Design the upper rear panel of a PCR cabinet's chamber. Datum: mid-width, on its front face, z up from the lower panel's top edge, on which it stands. That panel is 702.4 mm wide; its side flanges stop at z -23.

Side glazing, with outer faces at x ±366 and rear edges 1.5 mm forward, is clamped outward and needs backing. The hood begins at z 396, is 734 mm wide inside, and has M4 nuts behind this panel at x 0 and ±250, z 411; its ceiling is at z 430. More nuts lie behind at x ±335, z 9, 186 and 361. A shelf bracket, carrying 40 N, also screws on at x ±24, z 9, where nothing lies behind. Holes stray by 0.5 mm.

Air passes through to a hollow split at x 0 and closed above z 394. Low slots pass only 5 of the 13.6 m³/h wanted, so open at least 2,000 mm² high up on each side. UV and 70% ethanol reach it. 600 a year.

The panel closes the chamber, backs the glazing and lets air through near the top. I fold it from 1.2 mm 304, which withstands UV and ethanol, after laser cutting.

A cheek on each side runs 26 mm forward outside the glazing. As the glazing starts 1.5 mm out, the cheek backs 24.5 mm of it. The cheeks run down past the lower panel's edge to z -22.5, and so nearly meet the flanges below. Their outer faces are 734.4 mm apart, too wide for the hood. They therefore stop 1 mm under it, and only a flat part 706 mm wide goes on up to the hood's screws.

Each half has 25 slots of 27 x 3.6 mm, or 25 x 94 = 2,350 mm². They end at z 387, below the hollow's closed top.

Nine holes are 5.5 mm for M4, since holes in bent pieces stray. At x ±24, where nothing lies behind, two 5.4 mm holes take pressed-in nuts.

The part in CadQuery (millimetres):

```python
"""Inner back: the upper rear panel.

The brief's z 0 is z 217 here; y runs to the rear from the front face.
The base's wall is the lower panel. The outer back, behind this panel, has the nuts at x -335 and 335.
"""

import cadquery as cq

SS = 1.2
LOOSE_M4 = 5.5  # between bent pieces, whose holes stray by up to 0.5
CLINCH_M4 = 5.4
FLOOR_HALF = 353
VENT_L = 27
VENT_W = 3.6
VENT_PITCH = 6.2
VENTS = 5
WALL_X = 366
CHEEK, CHEEK_Z, SPLICE_Z = 26, 194, 217  # the flanges that hold the walls; where base and inner back meet
HOOD_Z = 613
CEILING_Z = 647
POST_X = 335
FRAME_ROWS = (99, 183, 403, 578)
BRACKET_H = 34
FRAME_SCREWS = [(s * POST_X, z) for s in (-1, 1) for z in FRAME_ROWS]
BRACKET_SCREWS = [(x, SPLICE_Z + z) for x in (-POST_X, -24, 24, POST_X) for z in (-9, 9)]
TOP_SCREWS = [(x, 628) for x in (-250, 0, 250)]
HIGH_VENT_X, HIGH_VENT_Z, HIGH_VENT_COLUMNS = 200, 590, 5  # into the two halves of the hollow back
DUCT_TOP = 127
SKIRT = 26  # the ceiling's flanges


def on_outer_back(x, z):
    """Whether the screw there has its nut in the outer back."""
    return abs(x) == POST_X and z > DUCT_TOP


def block(width, depth, height, y, z):
    """Box centred on x, with its low sides at y and z."""
    return cq.Workplane("XY", origin=(0, y, z)).box(width, depth, height, centered=(True, False, False))


height = HOOD_Z - CHEEK_Z - 1.5
outside = block(2 * (WALL_X + SS), CHEEK + SS, height, -CHEEK, CHEEK_Z + 0.5).edges("|Z and >Y").fillet(2 * SS)
inside = block(2 * WALL_X, CHEEK, height, -CHEEK, CHEEK_Z + 0.5).edges("|Z and >Y").fillet(SS)

back = (
    outside.cut(inside)
    .union(block(2 * FLOOR_HALF, SS, 2 * SKIRT, 0, CEILING_Z - 4 - 2 * SKIRT))  # reaches up into the hood
    .cut(block(2 * (FLOOR_HALF - SS), 4 * SS, BRACKET_H, -2 * SS, SPLICE_Z - BRACKET_H))  # here it stands on the base's wall
)

for x, z in FRAME_SCREWS + BRACKET_SCREWS + TOP_SCREWS:
    if z > SPLICE_Z:
        diameter = LOOSE_M4 if on_outer_back(x, z) or z > HOOD_Z else CLINCH_M4
        back = back.cut(cq.Workplane("XZ", origin=(x, 0, z)).circle(diameter / 2).extrude(-2 * SS))

for x in (-HIGH_VENT_X, HIGH_VENT_X):
    back = back.cut(
        cq.Workplane("XZ", origin=(x, 0, HIGH_VENT_Z))
        .rarray(VENT_L + 4, VENT_PITCH, HIGH_VENT_COLUMNS, VENTS)
        .slot2D(VENT_L, VENT_W)
        .extrude(-SS)
    )

result = back
```
